Our drone measures its height over the crop with a laser unit that looks straight down. This part hangs the unit on the inner side of the rotor ring.

Take the M5 hole in the ring tube's top face as datum, x outward. The tube is 25.4 mm square, so its inner face is at x = -12.7; that face curves gently, at 800 mm radius. The M5 bolt runs down through the tube and is the only fixing there. The unit weighs 22 g. Its body is 20 mm in x, 46 mm along the tube and 14 mm deep, with lenses 8 mm further down. Its top has two M3 threads, 6 mm deep and 30 mm apart along the tube. Nothing may stand under the lenses, and the unit must not swing round on its bolt. Rain and rotor vibration are normal. Yearly need: 24.

A flat plate on top of the tube is enough, because the unit can hang from its own top threads and look down past the tube's inner face. No bend is needed.

I laser-cut it from 1.5 mm 5052 and powder coat it. A 20 mm wide tongue lies on the tube round a 5.3 mm hole. Inward it widens to 20 × 46 mm, the unit's own outline, so the plate covers its top.

The two 3.4 mm holes lie 23.1 mm inward of the bolt. That leaves 0.4 mm between unit and tube at the middle. With a single bolt the plate could turn, but the 46 mm long body meets the tube almost at once, so it stays square. M3 × 6 screws reach 4.5 mm into the 6 mm threads and cannot bottom. Corners are rounded to 3 mm.

The part in FreeCAD (millimetres):

```python
"""Rangefinder plate."""

import FreeCAD as App
import Part
from FreeCAD import Vector

HOLE = {3: 3.4, 4: 4.3, 5: 5.3}  # clearance holes
RANGEFINDER = (20, 46, 14)
RANGEFINDER_SCREWS = 30
RANGEFINDER_OFFSET = 23.1  # inward of the ring's centre line
THIN = 1.5  # the sheet's thickness
SIDES = (1, -1)

width, length = RANGEFINDER[:2]
tab = 2 * RANGEFINDER_OFFSET - width

plate = Part.makeBox(width, length, THIN, Vector(-RANGEFINDER_OFFSET - width / 2, -length / 2, 0))
plate = plate.fuse(Part.makeBox(tab, width, THIN, Vector(-tab / 2, -width / 2, 0))).removeSplitter()
plate = plate.makeFillet(3, [e for e in plate.Edges if e.BoundBox.ZLength > THIN / 2])

holes = [Part.makeCylinder(HOLE[5] / 2, THIN)]
for side in SIDES:
    holes.append(Part.makeCylinder(HOLE[3] / 2, THIN, Vector(-RANGEFINDER_OFFSET, side * RANGEFINDER_SCREWS / 2, 0)))
plate = plate.cut(holes)

result = plate
Part.show(result)
```
